- Job: the base of a small camera-flown quadcopter. It carries four motors, the electronics, a camera and a battery, 58 g in all, and a light cover.
- Datum: plate centre, x aft, y sideways.
- Motors: axes at (±38.9, ±38.9) mm, 14 mm across. Each has four M2 x 4 screws on a 9 mm circle, at 45 degrees to the line from the centre, and needs a 4 mm hole for its shaft end.
- Posts: M2 screws at (±18.03, 0) and (0, ±18.03), with 3.5 mm heads below and nuts 4.5 mm over corners above.
- Other boards: M2 at (±8, ±8), (±14.14, 0) and (0, ±14.14).
- Battery: underneath, on a rubber band or a 10 mm strap. Its lead comes up behind the centre.
- Loads: 1.5 N up at each motor; 30 N up at the outermost tip beside one motor in a crash, which should hit before the motor does.
- Mass goal 7.3 g; outline within 110 mm square.
- 400 a year, made in our circuit-board and plastics shop.

The crash load decides the section. I use bare FR4 sheet, 2.4 mm thick, drilled and routed in one piece with the weave along the arms. The arms widen from 4.5 mm near the motor to 6.0 mm at the root, where 30 N x 42 mm / 5.76 mm³ gives about 220 MPa against some 400 MPa. A 1.6 mm sheet would see 490 MPa.

Two prongs on each pad reach 11.2 mm from the motor's axis, 4 mm past the motor, and land before it in an edge-on hit.

In the hub, 4 mm ribs run on from the arms, with windows between them to save mass. Hooked side tabs hold the band and 11 x 1.5 mm slots take the strap. The lead's window also passes the rear screw at (14.14, 0), so that screw's head bears on one side only. The window's edge bows round the rear post to keep its nut fully seated.

At an estimated 8.7 g the plate misses its mass goal by 1.4 g.

CAD program (FreeCAD, mm):

```python
"""Plate."""

import math
import FreeCAD as App
import Part
from FreeCAD import Vector

WHEELBASE = 110
MOTOR_PCD = 9  # motors 1102 to 1106: four M2 on a 9 mm circle
SHAFT_HOLE = 4.4  # clears the motor's shaft end and clip
BOARD_SQUARE = 25.5  # whoop board pattern 25.5 x 25.5, M2, standing as a diamond
STACK_SQUARE = 20  # mini stack pattern 20 x 20, M2, as a diamond; its rear screw passes through the lead's window
NANO_SQUARE = 16  # nano stack pattern 16 x 16, M2
M2_HOLE = 2.1
MOTOR_R = WHEELBASE / 2
POST_R = BOARD_SQUARE / math.sqrt(2)
STACK_R = STACK_SQUARE / math.sqrt(2)
PLATE_T = 2.4
ARM_ANGLE = 45
ARM_NECK_AT, ARM_NECK_W, ARM_TAPER = 46.5, 4.3, 2  # the arm widens toward the hub by this angle a side
NECK_R = 10
PAD_SIDE = [(-3, 6, 2.3), (0, 4.1, 2), (5.7, 7.6, 2), (10.2, 6.9, 1)]
FORK_AT, FORK_R = 3.5, 2.5
LOBE_POINT, LOBE_R = 22, 2.5  # front and rear lobes
LOBE_ROOT_AT, LOBE_ROOT_R = 14, 6.3
HUB_SIDE, SIDE_ROOT_R = 15.4, 9
TAB_TIP = 21  # side tabs, whose hooks take the battery band
HOOK_X, HOOK_NOTCH_R, HOOK_R = 5.2, 2.2, 0.4
HOOK_WRAP = 160  # degrees of the notch's arc
WINDOW_OUT, WINDOW_R = 8.8, 1.2
RIB_W = 4  # the ribs between the windows cross under the canopy
STRAP_Y, STRAP_L, STRAP_W = 11.4, 11, 1.5
LEAD_X, LEAD_L, LEAD_W = STACK_R, 8, 4  # window for the battery lead
POST_LAND_R = 2.8  # seats the rear nut, and clears the mini stack's rear screw


def polar(radius, count, start=0):
    """Points evenly spaced on a circle about the origin."""
    angles = [math.radians(start + i * 360 / count) for i in range(count)]
    return [Vector(radius * math.cos(a), radius * math.sin(a), 0) for a in angles]


POSTS = polar(POST_R, 4)
MOTOR_SEATS = polar(MOTOR_R, 4, ARM_ANGLE)


def line(start, end):
    return Part.LineSegment(start, end).toShape()


def arc(start, middle, end):
    return Part.Arc(start, middle, end).toShape()


def fillet_arc(centre, start, end):
    """The shorter arc about the centre."""
    middle = (start - centre) + (end - centre)
    return arc(start, centre + middle.normalize() * (start - centre).Length, end)


def toward(start, end, distance):
    """The point at this distance from start on the way to end."""
    return start + (end - start).normalize() * distance


def circles_meet(c1, r1, c2, r2):
    """Where two circles cross, on the left going from c1 to c2."""
    d = (c2 - c1).Length
    along = (r1**2 - r2**2 + d**2) / (2 * d)
    across = math.sqrt(r1**2 - along**2)
    u = (c2 - c1).normalize()
    return c1 + u * along + Vector(-u.y, u.x, 0) * across


def mirrored(edges, normal):
    return [e.mirror(Vector(0, 0, 0), normal) for e in edges]


def prism(edges):
    """Extrudes the closed outline through the plate's thickness."""
    wire = Part.Wire(Part.sortEdges(edges)[0])
    return Part.Face(wire).extrude(Vector(0, 0, PLATE_T))


def round_corners(corners):
    """Edges of the open polyline through each (x, y, radius), rounded between its ends."""
    points = [Vector(x, y, 0) for x, y, r in corners]
    edges = []
    start = points[0]
    for i in range(1, len(points) - 1):
        corner, radius = points[i], corners[i][2]
        a = (points[i - 1] - corner).normalize()
        b = (points[i + 1] - corner).normalize()
        half = a.getAngle(b) / 2
        centre = corner + (a + b).normalize() * (radius / math.sin(half))
        setback = radius / math.tan(half)
        p, q = corner + a * setback, corner + b * setback
        edges += [line(start, p), fillet_arc(centre, p, q)]
        start = q
    edges.append(line(start, points[-1]))
    return edges


def arm_corners():
    """The rear right arm, from the rear lobe round the motor pad to the hub's side: (x, y, radius)."""
    slope = math.tan(math.radians(ARM_TAPER))
    half = lambda along: ARM_NECK_W / 2 + (ARM_NECK_AT - along) * slope
    side_root = (HUB_SIDE * math.sqrt(2) - half(0)) / (1 - slope)
    side = [(ARM_NECK_AT, half(ARM_NECK_AT), NECK_R), *((MOTOR_R + u, v, r) for u, v, r in PAD_SIDE)]
    corners = [
        (LOBE_ROOT_AT, -half(LOBE_ROOT_AT), LOBE_ROOT_R),
        *((u, -v, r) for u, v, r in side),
        (MOTOR_R + FORK_AT, 0, FORK_R),
        *reversed(side),
        (side_root, half(side_root), SIDE_ROOT_R),
    ]
    c, s = math.cos(math.radians(ARM_ANGLE)), math.sin(math.radians(ARM_ANGLE))
    return [(u * c - v * s, u * s + v * c, r) for u, v, r in corners]


X, Y, Z = Vector(1, 0, 0), Vector(0, 1, 0), Vector(0, 0, 1)

# outline
quarter = [*arm_corners(), (HOOK_X, HUB_SIDE, 0)]
corners = [*((x, -y, r) for x, y, r in reversed(quarter)), (LOBE_POINT, 0, LOBE_R), *quarter]

notch = Vector(HOOK_X, HUB_SIDE + HOOK_NOTCH_R, 0)
hook_angle = math.radians(-90 - HOOK_WRAP)
hook = notch + Vector(math.cos(hook_angle), math.sin(hook_angle), 0) * HOOK_NOTCH_R
tip = Vector(0, TAB_TIP, 0)
tab = arc(hook, tip, Vector(-hook.x, hook.y, 0)).Curve
centre = circles_meet(tab.Center, tab.Radius - HOOK_R, notch, HOOK_NOTCH_R + HOOK_R)
notch_end = toward(notch, centre, HOOK_NOTCH_R)
tab_end = toward(tab.Center, centre, tab.Radius)
hook_edges = [
    arc(Vector(HOOK_X, HUB_SIDE, 0), notch - X * HOOK_NOTCH_R, notch_end),
    fillet_arc(centre, notch_end, tab_end),
]
tab_edge = arc(tab_end, tip, Vector(-tab_end.x, tab_end.y, 0))

right = round_corners(corners) + hook_edges + mirrored(hook_edges, Y)
outline = right + mirrored(right, X) + [tab_edge] + mirrored([tab_edge], Y)

# windows between the ribs
apex = RIB_W / math.sqrt(2)
window = prism(
    Part.makePolygon(
        [
            Vector(apex, 0, 0),
            Vector(WINDOW_OUT, apex - WINDOW_OUT, 0),
            Vector(WINDOW_OUT, WINDOW_OUT - apex, 0),
            Vector(apex, 0, 0),
        ]
    ).Edges
)
window = window.makeFillet(WINDOW_R, [e for e in window.Edges if e.BoundBox.ZLength > PLATE_T / 2])

# lead window, a slot that leaves the rear post's land
lead_r = LEAD_W / 2
lead_end = Vector(LEAD_X, LEAD_L / 2 - lead_r, 0)
post = Vector(POST_R, 0, 0)
centre = circles_meet(lead_end, lead_r - WINDOW_R, post, POST_LAND_R + WINDOW_R)
slot_point = toward(lead_end, centre, lead_r)
land_point = toward(post, centre, POST_LAND_R)
side_point = lead_end - X * lead_r
lead_edges = [
    arc(side_point, lead_end + Y * lead_r, slot_point),
    fillet_arc(centre, slot_point, land_point),
]
lead_window = prism(
    lead_edges
    + mirrored(lead_edges, Y)
    + [
        line(side_point, Vector(side_point.x, -side_point.y, 0)),
        arc(land_point, post - X * POST_LAND_R, Vector(land_point.x, -land_point.y, 0)),
    ]
)

# strap slot
strap_r = STRAP_W / 2
strap_x = STRAP_L / 2 - strap_r
strap = prism(
    [
        line(Vector(-strap_x, -strap_r, 0), Vector(strap_x, -strap_r, 0)),
        arc(Vector(strap_x, -strap_r, 0), Vector(STRAP_L / 2, 0, 0), Vector(strap_x, strap_r, 0)),
        line(Vector(strap_x, strap_r, 0), Vector(-strap_x, strap_r, 0)),
        arc(Vector(-strap_x, strap_r, 0), Vector(-STRAP_L / 2, 0, 0), Vector(-strap_x, -strap_r, 0)),
    ]
)

m2_holes = list(POSTS)
for seat in MOTOR_SEATS:
    m2_holes += [seat + p for p in polar(MOTOR_PCD / 2, 4, ARM_ANGLE + 45)]
m2_holes += polar(STACK_R, 4)[1:]
m2_holes += [Vector(i * NANO_SQUARE / 2, j * NANO_SQUARE / 2, 0) for i in (1, -1) for j in (1, -1)]

cuts = [Part.makeCylinder(M2_HOLE / 2, PLATE_T, p) for p in m2_holes]
cuts += [Part.makeCylinder(SHAFT_HOLE / 2, PLATE_T, p) for p in MOTOR_SEATS]
cuts += [strap.translated(Vector(0, y, 0)) for y in (-STRAP_Y, STRAP_Y)]
cuts += [window.rotated(Vector(0, 0, 0), Z, angle) for angle in (0, 90, 180, 270)]
cuts.append(lead_window)

plate = prism(outline).cut(cuts)

result = plate
Part.show(result)
```
